A kettle's lid rests on the neck by its weight alone, and this part has to keep it there. The neck's bore is 110 mm, and heights are from its rim.

The lid's top is a separate sheet whose edge will be rolled over this part's upper edge. The roll is a ring of 0.8 mm inside radius, centred 56.9 mm from the axis and 3.6 mm up, and its underside is 2.0 mm above the rim.

The complete lid weighs 168 g, with its centre of mass 1.3 mm above the rim. It must stay in at 75 degrees of tilt, and shouldn't fall out if tipped further. It should drop in easily. With 1 kW going into the water, steam must escape without lifting it, and not upward. The water stands 38 mm below the rim. Make 1,500 a year on spinning lathes.

Resting on a 55 mm radius, the lid begins to topple only past 88 degrees. Past that, the skirt should jam in the neck. At 109.2 mm across it has 0.8 mm of play, so its straight part must be longer than √(110² − 109.2²) = 13.2 mm. It has 14.3 mm between its bends. Below that, 9 mm tapers in at 15 degrees to guide it home.

The top flares out at 30 degrees, rests on the rim's inner edge and ends inside the roll. Twelve 3 mm vents in one arc of the flare let steam out sideways. With a fifth of their area shaded by the roll, 1 kW needs about 100 Pa, and the lid lifts at 173 Pa.

It is 0.8 mm copper, spun as a cup on a solid chuck, parted off at the bottom, drilled and tinned.

The part in CadQuery (millimetres):

```python
"""Lid skirt."""

from math import cos, radians, sin, tan
import cadquery as cq

SHEET = 0.8  # spout, flap, handle and lid
WALL = 1
NECK_R = 56
SKIRT_PLAY, SKIRT_DEPTH = 0.4, 16  # deep enough to cock in the neck, so that it can't topple out
LEAD_IN, LEAD_ANGLE, SKIRT_BEND_R = 9, 15, 2.5  # a taper below that guides it in
FLARE_L, FLARE_ANGLE = 4.6, 30  # from the rim up into the bead
VENT_D, VENTS, VENT_PITCH, VENT_UP = 3, 12, 6, 1.7

lean, flare = radians(LEAD_ANGLE), radians(FLARE_ANGLE)
low, high = (SKIRT_BEND_R * tan(angle / 2) for angle in (lean, flare))
skirt_r = NECK_R - WALL - SKIRT_PLAY
knee = -SKIRT_PLAY / tan(flare)  # height at which the flare starts, with the rim at 0


def inside(point, angle):
    """The point across the sheet from one on its outside, where the wall leans out by an angle."""
    return point[0] - SHEET * cos(angle), point[1] + SHEET * sin(angle)


# The outside of the skirt, from its lower edge to the flare's edge
bottom = (skirt_r - LEAD_IN * tan(lean), -SKIRT_DEPTH - LEAD_IN)
lead_end = (skirt_r - low * sin(lean), -SKIRT_DEPTH - low * cos(lean))
wall_start = (skirt_r, -SKIRT_DEPTH + low)
wall_end = (skirt_r, knee - high)
flare_start = (skirt_r + high * sin(flare), knee + high * cos(flare))
flare_end = (NECK_R - WALL + FLARE_L * sin(flare), FLARE_L * cos(flare))

skirt = (
    cq.Workplane("XZ")
    .moveTo(*bottom)
    .lineTo(*lead_end)
    .tangentArcPoint(wall_start, relative=False)
    .lineTo(*wall_end)
    .tangentArcPoint(flare_start, relative=False)
    .lineTo(*flare_end)
    .lineTo(*inside(flare_end, flare))
    .lineTo(*inside(flare_start, flare))
    .tangentArcPoint(inside(wall_end, 0), relative=False)
    .lineTo(*inside(wall_start, 0))
    .tangentArcPoint(inside(lead_end, lean), relative=False)
    .lineTo(bottom[0] - SHEET / cos(lean), bottom[1])
    .close()
    .revolve(360, (0, 0, 0), (0, 1, 0))
)

vent = (
    cq.Workplane(cq.Plane(
        origin=(NECK_R - WALL + VENT_UP * sin(flare), 0, VENT_UP * cos(flare)),
        xDir=(0, 1, 0),
        normal=(cos(flare), 0, -sin(flare)),
    ))
    .circle(VENT_D / 2)
    .extrude(2 * SHEET, both=True)
)
for k in range(VENTS):
    skirt = skirt.cut(vent.rotate((0, 0, 0), (0, 0, 1), 90 + VENT_PITCH * (k - (VENTS - 1) / 2)))

result = skirt
```
